Two sealed ball bearings sit one on the other in a blind-shouldered housing and hold a ball screw. Something must clamp their outer rings from above, and it has to be fitted down a deep bore.

- Housing: M24 x 1 thread, starting 2 mm above the bearings and ending at 8 mm; below it a 24 mm relief, 0.5 mm long, and then a 23 mm bore; a 25 mm bore above, open to the top.
- Bearings: 22 mm outside; the outer ring's face runs from 18.6 mm outward, and the seal inside it is 0.3 mm lower.
- A lock nut 14.4 mm across turns with the screw in the middle.
- A coupling begins 10 mm above the bearings.
- Axial load: 537 N in either direction.
- Bearing widths vary slightly; the clamp must still bite.
- 400 a year.

A threaded ring clamps the bearings whatever their exact width, which a bolted cover with a fixed step would not. It is turned from free-cutting steel bar, since it is all diameters and one fine thread.

The lower 2 mm is a plain nose of 21.5 mm. It passes the end of the housing's thread and presses on the outer ring. If the bearings are narrower, the ring can follow them down by up to 0.5 mm, as its thread runs into the housing's relief. The bore is 17 mm, so the lock nut turns inside with 1.3 mm of air. The nose overlaps the edge of the seal, but the seal lies 0.3 mm lower and isn't touched.

Above the nose follow 5 mm of M24 x 1. Over a 23 mm circle, 537 N shears the thread with only a few MPa; the length is there to start it straight. At 7 mm in all, the ring stays 3 mm below the coupling.

No wrench fits in a 25 mm bore, so the top has two 1.5 mm holes, 20 mm apart, for a pin spanner.

CAD program (FreeCAD, mm):

```python
"""Bearing ring."""

import math

import FreeCAD as App
import Part
from FreeCAD import Vector

DRILL_POINT = 140
LEAD_IN = 0.5
RING_NOSE = 2
RING_PIN_D = 1.5
Z_RING = dict(d=24, bore=17, long=7, nose=21.5, pins=20)


def drilled(d, depth):
    hole = Part.makeCylinder(d / 2, depth, Vector(0, 0, -depth))
    point = Part.makeCone(d / 2, 0, d / 2 / math.tan(math.radians(DRILL_POINT / 2)),
                          Vector(0, 0, -depth), Vector(0, 0, -1))
    return hole.fuse(point)


def about(size, middle=0):
    return middle - size / 2, middle + size / 2


def ring(d, bore, low, high):
    base = Vector(0, 0, low)
    tube = Part.makeCylinder(d / 2, high - low, base)
    return tube.cut(Part.makeCylinder(bore / 2, high - low, base))


def threaded_ring(size):
    nut = ring(size["d"], size["bore"], RING_NOSE, size["long"])
    rims = [e for e in nut.Edges
            if isinstance(e.Curve, Part.Circle) and abs(e.Curve.Radius - size["d"] / 2) < 1e-6]
    nut = nut.makeChamfer(LEAD_IN, rims)
    nut = nut.fuse(ring(size["nose"], size["bore"], 0, RING_NOSE)).removeSplitter()
    for x in about(size["pins"]):  # for a pin spanner
        nut = nut.cut(drilled(RING_PIN_D, 3).translated(Vector(x, 0, size["long"])))
    return nut


def make_bearing_ring():
    return threaded_ring(Z_RING)


result = make_bearing_ring()
Part.show(result)
```
